- Drives the rack of a gate valve's actuator, with air at 4 to 7 bar on either side in turn.
- Distances count from the end cover's inner face, where the piston stops when the valve is shut. The other stop is a bush, 32 mm across, at 73.7 mm. The stroke is 56.7 mm.
- Cylinder: aluminium, 80 mm bore. Air enters through 1 mm holes in its wall, at 3.5 and 73.5 mm. Neither may be covered at a stop.
- Rod: 22 mm, with an M12 x 1.75 end 16 mm long. It is already in the housing when the piston is fitted from the open cylinder end.
- Seal: NBR O-ring 74.5 x 3 mm. Guide: PTFE strip 2.5 x 1.5 mm.
- Force at 7 bar: 3.52 kN pushing the rod, 3.25 kN pulling it.
- Up to 80 °C, 200,000 cycles, 600 a year.

- **Length:** 73.7 − 56.7 = 17 mm between the stops.
- **Air at both ends:** a 36 mm boss, 4 mm high, meets the cover and leaves the hole at 3.5 mm open. At the other stop, a 2 mm chamfer does the same for the hole at 73.5.
- **No metal on the bore:** the body is 79.5 mm across, 0.25 mm clear all round. The strip stands 0.2 mm proud of it and touches first.
- **Seal groove:** a 74.8 mm root leaves 2.6 mm for the 3 mm cord, a squeeze of 13%.
- **Rod joint:** the piston is threaded right through and seats on the rod's shoulder, which takes the push. Anaerobic sealant goes on the thread when the piston is screwed on: it keeps air from passing along the thread, and keeps the piston from working loose as push and pull alternate. Two blind 5 mm holes, 50 mm apart, take a pin spanner from the open end. They stop 6.5 mm short of the far face, so no air leaks through.
- **Making:** turned from 6061-T6, drilled, then anodised 10 µm.

The model, in CadQuery:

```python
"""Piston. Only its seal and its guide band touch the bore."""

from math import radians, tan
import cadquery as cq

CYL_BORE = 80
PISTON_L = 17
PISTON_BOSS = 4
SPANNER_PIN = (5, 5)  # diameter and depth of the holes by which the piston is screwed on
SEAL_SLOT = 4
PISTON_SEAL_D = 74.8
PISTON_SEAL_Z = 7.8
BAND_GROOVE = (76.9, 12.6, 2.5)
SPANNER_HOLES = [(0, y, PISTON_BOSS) for y in (-25, 25)]


def turned(*points):
    """A profile of (radius, z), revolved about z."""
    return cq.Workplane("XZ").polyline(points).close().revolve(360, (0, 0, 0), (0, 1, 0))


def drilled(d, depth, angle=140):
    """A hole from z = 0 up, with the drill's point."""
    return turned((0, 0), (d / 2, 0), (d / 2, depth), (0, depth + d / 2 / tan(radians(angle / 2))))


def groove(r, root_d, z, width):
    """Profile points of a square groove about z, rising."""
    return [(r, z - width / 2), (root_d / 2, z - width / 2), (root_d / 2, z + width / 2), (r, z + width / 2)]


r = CYL_BORE / 2 - 0.25
piston = turned((6, 0), (18, 0), (18, PISTON_BOSS), (r - 0.5, PISTON_BOSS), (r, PISTON_BOSS + 0.5), *groove(r, PISTON_SEAL_D, PISTON_SEAL_Z, SEAL_SLOT),
                *groove(r, *BAND_GROOVE), (r, PISTON_L - 2), (r - 2, PISTON_L), (6, PISTON_L))
for position in SPANNER_HOLES:
    piston = piston.cut(drilled(*SPANNER_PIN, 118).translate(position))

result = piston
```
